- Push button shaped as a rabbit's ear, silver, on top of a floor robot. 100,000 a year.
- Datum: centre of its opening, x outward along the ear, z from the floor.
- Opening in the cover: oval, 44 × 17.6. The surface round it is at z 55.5 at the centre and falls outward by about 11°.
- Cover's fixing points: two 2.4 mm pegs at (−35, ±8), pointing down from a flat seat at z 47.7. They can be headed over by heat.
- Switch: button top at (2, 0), z 46.1; clicks at 1.6 N after 0.25 mm.
- Circuit board under it, top face at z 36.6, free round (−16.5, 0) and (16, 0).
- It must click wherever a finger presses, with no more than 3 N in the middle, and a hard push must not crush the switch.

One ABS moulding can be cap, hinge and stop together, so there is no spring or pin to fit. It is sprayed silver with the arms masked.

A cap guided in its hole could tilt and jam, so this one is a lever. Two arms, 4 wide, 1.2 thick and 5.5 long, bend beyond its inner end. The stem stands 0.4 over the switch, so a click takes 0.65 mm at 30.75 mm from the bend, or 1.2°. The arms' strain is 0.021 / 5.5 × 0.6 = 0.23 %, about 5 MPa. The force in the middle is about 2.1 N; near the inner end it rises to about 5 N.

A ribbed yoke joins arms and cap, so the bending stays in the arms. Two cross-shaped legs stand 0.5 and 1.25 over the board. They land once a hard push has carried the stem 0.2 mm or more past the click, and from there the board takes most of the load. The cap's wall is 1.5 mm.

The part in CadQuery (millimetres):

```python
"""Ear."""

from math import cos, radians, sin, tan
import cadquery as cq

HEIGHT = 65
RIB = 1.5
DRAFT = 1
DEEP_DRAFT = 0.6  # tall posts and their cores
PLAY = 0.2  # the holes are this much wider than the cover's pegs
PEG_D = 2.4
RIDGE_TOP = 55.5
EAR_TILT = 10.8
EAR_L = 43.4
EAR_W = 17
EAR_CREST = 57.4
EAR_CROWN = (38, 19)  # half axes of the ellipsoid that crowns it
EAR_FOOT, ARM_W, ARM_T, ARM_Y, ARM_ROOT, ARM_END = 46.5, 4, 1.2, 8, -31.5, -26  # two short arms are its hinge, beyond the inner tip
ARM_BEND, YOKE_H = (ARM_ROOT + ARM_END) / 2, 3.5  # a ribbed yoke joins them to the cap
EAR_PEGS = [(-35, -ARM_Y), (-35, ARM_Y)]
STEM_X, STEM_GAP = 2, 0.4  # the stem stands this gap over its switch
EAR_LEGS = [(-16.5, 0.5), (16, 1.25)]  # place, gap over the board: the stops land once the stem is 0.2 past the click
SWITCH_H = 9.5
BOARD_TOP = EAR_FOOT - STEM_GAP - SWITCH_H


def pad(x, y, long, wide, z0, z1, draft=DRAFT):
    """A rectangular pad, rib or pocket: long by wide at z0, narrowing toward z1 by the draft."""
    plane = cq.Plane((x, y, z0), (1, 0, 0), (0, 0, 1 if z1 > z0 else -1))
    return cq.Workplane(plane).rect(long, wide).extrude(abs(z1 - z0), taper=draft)


def ear_cap(sink):
    """The button's oval: a crown on drafted sides, or the face that lies sink beneath them."""
    tilt = radians(EAR_TILT)
    crest = cq.Plane((0, 0, EAR_CREST), (cos(tilt), 0, -sin(tilt)), (sin(tilt), 0, cos(tilt)))
    crown = (
        cq.Workplane(crest)
        .workplane(offset=-EAR_CROWN[1])
        .ellipseArc(EAR_CROWN[0] - sink, EAR_CROWN[1] - sink, 180, 360, startAtCurrent=False)
        .close()
        .revolve(360, (0, 0, 0), (1, 0, 0))
    )
    low, high = (sink + (z - RIDGE_TOP + 1.5) * tan(radians(DRAFT)) for z in (EAR_FOOT, HEIGHT))
    return (
        cq.Workplane(origin=(0, 0, EAR_FOOT))
        .ellipse(EAR_L / 2 - low, EAR_W / 2 - low)
        .workplane(offset=HEIGHT - EAR_FOOT)
        .ellipse(EAR_L / 2 - high, EAR_W / 2 - high)
        .loft(ruled=True)
        .intersect(crown)
    )


legs = cq.Workplane()  # stops that land on the board
for x, gap in EAR_LEGS:
    for long, wide in ((4.4, RIB), (RIB, 4.4)):
        legs = legs.union(pad(x, 0, long, wide, HEIGHT - 5, BOARD_TOP + gap, draft=DEEP_DRAFT))

hollow = (
    ear_cap(RIB)
    .cut(pad(STEM_X, 0, 1.3, EAR_W, HEIGHT - 6, EAR_FOOT, draft=DEEP_DRAFT))  # cross that presses the switch
    .cut(pad(STEM_X, 0, 6, 1.3, HEIGHT - 6, EAR_FOOT, draft=DEEP_DRAFT))
    .cut(legs)
)

root, side = EAR_PEGS[0][0], ARM_Y + ARM_W / 2
foot = cq.Workplane(origin=(0, 0, EAR_FOOT))
bar = (
    foot.center(root, 0)
    .rect(2 * (ARM_ROOT - root), 2 * side + 3)
    .extrude(ARM_T)
    .edges("|Z")
    .fillet(1)
)
window = (
    cq.Workplane(origin=(ARM_BEND, 0, EAR_FOOT))
    .rect(ARM_END - ARM_ROOT, 2 * ARM_Y - ARM_W)
    .extrude(ARM_T)
    .edges("|Z")
    .fillet(0.5)
)
holes = (
    cq.Workplane(origin=(0, 0, EAR_FOOT))
    .pushPoints(EAR_PEGS)
    .circle((PEG_D + PLAY) / 2)
    .extrude(ARM_T)
)
arms = (
    cq.Workplane(origin=(0, 0, EAR_FOOT))
    .polyline([
        (root, -side), (ARM_END + 3, -side), (-EAR_L / 4, -EAR_W / 3),
        (-EAR_L / 4, EAR_W / 3), (ARM_END + 3, side), (root, side),
    ])
    .close()
    .extrude(ARM_T)
    .union(bar)
    .cut(window)
    .cut(holes)
)

ear = ear_cap(0).union(arms)
ear = ear.union(pad(ARM_END + 0.8, 0, ARM_T, 2 * side - 0.6, EAR_FOOT + ARM_T, EAR_FOOT + YOKE_H))  # ribs of the yoke
for y in (-3, 3):
    ear = ear.union(pad(ARM_END + 4, y, 6.4, ARM_T, EAR_FOOT + ARM_T, EAR_FOOT + YOKE_H))
below = cq.Workplane(origin=(0, 0, BOARD_TOP)).rect(2 * EAR_L, 2 * EAR_W).extrude(EAR_FOOT - BOARD_TOP)
ear = ear.cut(hollow).union(legs.intersect(below))

result = ear
```
